- Closes the safety latch of a forged hook after a sling has been pushed in.
- Datum: the latch's 4 mm rivet, x toward the bottom of the hook, z along the rivet.
- The rivet passes through a lug 4 mm thick, centred on z = 0. The lug's front edge is near (7.4, 3.7).
- The latch's sides have their inner faces at z = ±6; its web has its inner face at y = −5.
- The latch opens 44 degrees toward +y and must come back with 3 N or more at 17 mm from the rivet.
- Load on both sides of the lug should be even, so the latch does not skew.
- Rain and mud; 200,000 a year.

There are 4 mm between the lug and each side of the latch, and the push should be even. So I put one small coil on each side and make both from one wire, of opposite hand, joined by a bow across the lug's front edge. The two 10.5 mm legs press on the latch's web.

The wire is 0.8 mm spring steel, coiled at a mean radius of 3.7 mm, which leaves 6.6 mm inside for the 4 mm rivet. Each coil has about three and a half turns at 0.84 mm pitch and lies between the lug and the latch's side.

Each coil gives about 0.84 N·mm a degree. Made 40 degrees more open than it sits, the pair gives some 67 N·mm, or nearly 4 N at 17 mm. With the latch fully open the wire reaches about 1,400 MPa, which hard-drawn spring wire this thin can take. Bare wire would rust in the rain and mud, so it is bought zinc-coated and then coiled; plating the finished spring could make it brittle.

CAD program (CadQuery, mm):

```python
"""Latch spring, drawn as it sits with the latch closed; it is wound 40 degrees more open."""

from math import cos, radians, sin
import cadquery as cq


def polar(r, angle, x=0, y=0):
    return x + r * cos(radians(angle)), y + r * sin(radians(angle))


LATCH_WIRE = 0.8
LATCH_COIL_R = 3.7
LATCH_PITCH = 0.84
LATCH_LEG = 10.5
LATCH_LEG_TURN = 174
LATCH_BOW, LATCH_BOW_R, LATCH_COIL = 7.85, 1.6, 3 * 360 + LATCH_LEG_TURN
LATCH_SPRING_START = (*polar(-LATCH_LEG, LATCH_LEG_TURN, *polar(LATCH_COIL_R, LATCH_LEG_TURN + 90)), 5.4)
LATCH_SPRING = [(LATCH_LEG,), (180, LATCH_COIL, LATCH_COIL_R, LATCH_PITCH), (LATCH_BOW - LATCH_BOW_R,), (90, 90, LATCH_BOW_R, 0), (1.75,), (0, 90, LATCH_BOW_R, 0),
                (LATCH_BOW - LATCH_BOW_R,), (-90, LATCH_COIL, LATCH_COIL_R, -LATCH_PITCH), (LATCH_LEG,)]
d = LATCH_WIRE
start = LATCH_SPRING_START
heading = LATCH_LEG_TURN
moves = LATCH_SPRING

at = cq.Location(start, (0, 0, 1), heading)
wire = cq.Workplane()
for move in moves:
    section = cq.Workplane("YZ").circle(d / 2)
    if not move[1:]:
        wire = wire.union(section.extrude(move[0]).val().moved(at))
        at *= cq.Location((move[0], 0, 0))
        continue
    roll, angle, r, pitch = move
    count = 1 + angle // 360
    turn, rise = angle / count, pitch * angle / count / 360
    if pitch:
        helix = cq.Wire.makeHelix(abs(pitch), abs(rise), r)
        coil = section.sweep(helix.moved(cq.Location((0, r, 0), (0, 0, 1), -90)), isFrenet=True)
        coil = coil if pitch > 0 else coil.mirror("XY")
    else:
        coil = section.revolve(turn, (r, 0, 0), (r, 1, 0))
    at *= cq.Location((0, 0, 0), (1, 0, 0), roll)
    for _ in range(count):
        wire = wire.union(coil.val().moved(at))
        at *= cq.Location((0, r, rise), (0, 0, 1), turn) * cq.Location((0, -r, 0))

result = wire
```
